Above the three openings in a wafer sorter's port wall, a header spans 1,496 mm between the frame's portal posts, and two uprights, 60 mm wide and flush with its front, meet its underside at ±252.5 mm from mid-span. In front, port panes cover its lowest 20 mm, with M4 screws 10 mm above its underside at ±190, ±315 and ±695 mm, and a fascia starts 21 mm up, with M4 screws at 31 mm, at 0 and ±725 mm; behind, a lamp hangs on M4 screws 20 mm up, at −650 and 130 mm. Three thin indicator cables have to climb through it at −710, −205 and 300 mm, and it must stand 250 N from someone leaning on the wall of this cleanroom machine, of which 40 are built yearly.

Panes and fascia meet halfway up the header, so its front face has to back both edges and take both rows of screws. A 40 mm high tube gives each about 20 mm. I choose 40 × 40 × 3 mm S235, sawn to 1,496 mm, welded between the posts, then drilled and powder coated.

If the two uprights gave no help, 250 N at mid-span would bend it by 94 N m (250 N × 1,496 mm / 4), which is about 19 MPa.

The indicator cables pass through 14 mm holes in the top and bottom walls. These lie on the walls' middle line, where a push from the front causes almost no stress, and take away less than 2% of the stiffness in that direction.

Eleven M4 holes are tapped into the 3 mm walls, nine in front and two behind for the lamp.

The part in OpenSCAD (millimetres):

```openscad
// Header. y = 0 is mid-span, and z = 0 the floor, 1370 below the header's underside; x = 0 lies 6 ahead of its front face.

$fn = 96;
eps = 0.01;

TUBE = 40;
TUBE_WALL = 3;
TUBE_CORNER = 4.5;
END = 788;  // the frame's end faces
LONG_Y = [-END + TUBE, END - TUBE];
WALL = -6;  // the frame's port wall
WALL_RAIL_X = [WALL - TUBE, WALL];
HEADER_Z = [1370, 1410];
PORT_PITCH = 505;
PORTS_AT = [-PORT_PITCH, 0, PORT_PITCH];
HEADER_WAY_AT = -205;
HEADER_WAY = 14;
SCREW = 4;

function mid(span) = (span[0] + span[1]) / 2;
function size(span) = span[1] - span[0];
function about(middle, length) = [middle - length / 2, middle + length / 2];
function grown(span, by) = [span[0] - by, span[1] + by];
function row(middle, pitch, count) = [for (k = [0 : count - 1]) middle + pitch * (k - (count - 1) / 2)];

// Places on the tube's faces, as y, z
PANE_SCREWS = [for (port = PORTS_AT, y = about(0, 380)) [port + y, 1380]];
FASCIA_SCREWS = [for (y = row(0, 725, 3)) [y, 1401]];
LAMP_SCREWS = [for (y = about(-260, 780)) [y, mid(HEADER_Z)]];

// A rectangle with round corners.
module slab(us, vs, corner) {
    translate([us[0], vs[0]])
        offset(r = corner) offset(delta = -corner)
            square([size(us), size(vs)]);
}

// A length of square tube along y.
module tube(xs, ys, zs) {
    translate([0, ys[1], 0])
        rotate([90, 0, 0])
            linear_extrude(size(ys))
                difference() {
                    slab(xs, zs, TUBE_CORNER);
                    slab(grown(xs, -TUBE_WALL), grown(zs, -TUBE_WALL), TUBE_CORNER - TUBE_WALL);
                }
}

// Tapped holes through the wall whose low side is at x.
module tap(x, spots) {
    for (spot = spots)
        translate([x - eps, spot[0], spot[1]])
            rotate([0, 90, 0])
                cylinder(d = SCREW, h = TUBE_WALL + 2 * eps);
}

difference() {
    tube(WALL_RAIL_X, LONG_Y, HEADER_Z);

    tap(WALL_RAIL_X[1] - TUBE_WALL, concat(PANE_SCREWS, FASCIA_SCREWS));
    tap(WALL_RAIL_X[0], LAMP_SCREWS);

    // the indicators' wires
    for (y = PORTS_AT)
        translate([mid(WALL_RAIL_X), y + HEADER_WAY_AT, HEADER_Z[0] - eps])
            cylinder(d = HEADER_WAY, h = size(HEADER_Z) + 2 * eps);
}
```
